Design the hub that fixes one end of a small coupling to a plain 8 mm h6 shaft. Measure from the axis and the inner face, z = 0, outward.

- On a 17.5 mm circle at 0° and 180°, 5.2 mm collars bear on the face. Their 3.48 mm sleeves enter it by 0.5 mm. An M2.5 screw through each reaches z = 4.1 and pulls 2,200 N.
- At 90° and 270°, the opposite end's 5.2 mm collars stop level with the face and their 4.5 mm screw heads reach z = 3.7. Both move 0.3 mm axially in use.
- At assembly those heads back out to z = 7.1, turned by a 2 mm hex key from the outer end.

It carries 2.8 Nm both ways without slipping or marking the shaft, and tightens from the side. Limits: 32 mm swept, z = 13.5, 15 g. Dry, −30 to 100 °C. We need 20,000 a year.

A grub screw would mark the shaft, so the hub clamps. An M3 × 12 screw at 1.5 Nm pulls 2,500 N. It sits 8.4 mm from the axis, with the hinge about 11 mm opposite, so the jaw presses with 4,400 N. At a friction of 0.10 that holds 3.5 Nm.

A 1 mm cross slit frees the 7 mm jaw from the 3.65 mm flange, so clamping doesn't bend the collar seats. The hinge grows from 1.7 mm at the end face to about 7 mm at its foot, following the saw's arc down to a relief cut from the bore.

Steel would break the mass limit; 7075-T6 has the strength for the hinge. I turn the hub from bar, then mill it.

Seats 3.5 mm wide and 0.7 mm deep keep the sleeves off the floor and leave 2.95 mm of thread. Pockets of 6.2 mm clear the opposite collars. Behind them, 4.8 mm head rooms run to z = 7.2, and 3.4 mm holes pass the key but not the head.

The model, in build123d:

```python
"""Hub."""

from math import sqrt
from build123d import *

OUTSIDE_D = 26
LENGTH = 26
BORE_D = 8  # ISO 286 H7, for a plain 8 h6 motor shaft or screw end
BOLT_CIRCLE = 17.5
LEAVES = 7
LEAF_T = 0.1  # thin enough to bear full tilt and end float together
COLLAR_T = 1
SEAT_D = 3.5  # takes the sleeve, in leaves and hub
SPIGOT_L = 0.5  # of the sleeve, beyond the spacer
PACK_T = LEAVES * LEAF_T
GAP = PACK_T + 2 * COLLAR_T
HUB_L = (LENGTH - GAP) / 2
END_CHAMFER = 0.2
INNER_CHAMFER = 0.3
LEAD_IN, LEAD_IN_L = 0.4, 0.7  # 30 degree entry to the bore
JAW_L = 7
SLIT_W = 1
SLIT_END = 11.3  # from the axis to the blind end, on the end face
SLIT_SAW_D = 25  # the blind end follows the saw's arc
CROSS_SKEW = 13  # degrees: the cross slit runs on past the hinge, so that both its sides give
RELIEF_D, RELIEF_W = 7.5, 2  # a keyseat cut in the bore takes the feather edge off the hinge
RELIEF_END = 6  # from the axis
FLANGE_T = HUB_L - JAW_L - SLIT_W
GROOVE_Z = FLANGE_T + SLIT_W / 2
GROOVE_W = 1.5
GROOVE_DEPTH = 0.2
GROOVE_FLANK = 30  # degrees from the axis
POCKET_D = 6.2  # clears a collar by 0.5 all round
POCKET_DEPTH = GROOVE_Z  # on the jaw's side it opens into the cross slit
HEAD_ROOM_D, HEAD_ROOM_DEPTH = 4.8, 7.2  # a disc screw backs right out of its thread into it
SEAT_DEPTH = SPIGOT_L + 0.2  # the sleeve stays off the floor, so all preload clamps the leaves
DISC_TAP_DEPTH = FLANGE_T + SLIT_W  # through the flange
DISC_DRILL_DEPTH = 5.3
CLAMP_X = 8.4
CLAMP_FROM_END = 3.7
CLAMP_SEAT = 6.2  # from the slit's middle to the floor of the counterbore
COUNTERBORE_D = 5.8
CLAMP_CLEAR_D = 3.4  # ISO 273 medium for M3
KEY_HOLE_D = CLAMP_CLEAR_D  # one drill makes both
CLAMP_M = 3
DISC_M = 2.5
DISC_PITCH = 0.45
RIM_R = OUTSIDE_D / 2
BORE_R = BORE_D / 2
BOLT_R = BOLT_CIRCLE / 2
CLAMP_Z = HUB_L - CLAMP_FROM_END
SAW_Z = FLANGE_T + SLIT_SAW_D / 2
SAW_X = sqrt((SLIT_SAW_D / 2) ** 2 - (SAW_Z - HUB_L) ** 2) - SLIT_END
RELIEF_X = RELIEF_D / 2 - RELIEF_END
DISC_CORE_D = DISC_M - DISC_PITCH
TAPPED = [(BOLT_R, 0), (-BOLT_R, 0)]
POCKETS = [(0, BOLT_R), (0, -BOLT_R)]
STANDING = (Align.CENTER, Align.CENTER, Align.MIN)
HANGING = (Align.CENTER, Align.CENTER, Align.MAX)

with BuildPart() as hub:
    # Turned blank with its groove
    with BuildSketch(Plane.XZ):
        Polygon((BORE_R, INNER_CHAMFER), (BORE_R + INNER_CHAMFER, 0),
                (RIM_R - INNER_CHAMFER, 0), (RIM_R, INNER_CHAMFER),
                (RIM_R, HUB_L - END_CHAMFER), (RIM_R - END_CHAMFER, HUB_L),
                (BORE_R + LEAD_IN, HUB_L), (BORE_R, HUB_L - LEAD_IN_L), align=None)
        with Locations((RIM_R - GROOVE_DEPTH / 2, GROOVE_Z)):
            Trapezoid(GROOVE_W, GROOVE_DEPTH, GROOVE_FLANK, rotation=90, mode=Mode.SUBTRACT)
    revolve(axis=Axis.Z)

    # Clamp screw: counterbore and clearance in the fixed half, M3 through the jaw
    with Locations(Plane((CLAMP_X, CLAMP_SEAT, CLAMP_Z), z_dir=(0, 1, 0))):
        Cylinder(COUNTERBORE_D / 2, RIM_R, align=STANDING, mode=Mode.SUBTRACT)
        Cylinder(CLAMP_CLEAR_D / 2, CLAMP_SEAT, align=HANGING, mode=Mode.SUBTRACT)
        Hole(CLAMP_M / 2)

    # Pockets for the other hub's bushes and disc screws, and key holes to reach them
    with Locations(*[Pos(x, y) * Rot(180, 0, 0) for x, y in POCKETS]):
        CounterBoreHole(KEY_HOLE_D / 2, POCKET_D / 2, POCKET_DEPTH)
        Hole(HEAD_ROOM_D / 2, HEAD_ROOM_DEPTH)

    # Seats for this hub's bushes and M2.5 holes for its disc screws
    with Locations(*[Pos(x, y) * Rot(180, 0, 0) for x, y in TAPPED]):
        CounterBoreHole(DISC_M / 2, SEAT_D / 2, SEAT_DEPTH, DISC_TAP_DEPTH)
        Hole(DISC_CORE_D / 2, DISC_DRILL_DEPTH)  # ends in the drill's point, drawn flat

    # Lengthwise slit, which leaves the jaw's hinge at its blind end
    with BuildSketch(Plane.XZ):
        SlotCenterPoint((RIM_R, SAW_Z), (SAW_X, SAW_Z), SLIT_SAW_D)
    extrude(amount=SLIT_W / 2, both=True, mode=Mode.SUBTRACT)

    # Cross slit, which frees the jaw from the flange
    with BuildSketch(Plane.XY.offset(FLANGE_T)):
        with Locations(Pos(RIM_R, SLIT_W / 2) * Rot(0, 0, -CROSS_SKEW)):
            Rectangle(3 * OUTSIDE_D, OUTSIDE_D, align=(Align.CENTER, Align.MAX))
    extrude(amount=SLIT_W, mode=Mode.SUBTRACT)

    # Relief at the foot of the hinge
    with Locations((RELIEF_X, 0, GROOVE_Z)):
        Cylinder(RELIEF_D / 2, RELIEF_W, align=STANDING, mode=Mode.SUBTRACT)

result = hub.part
```
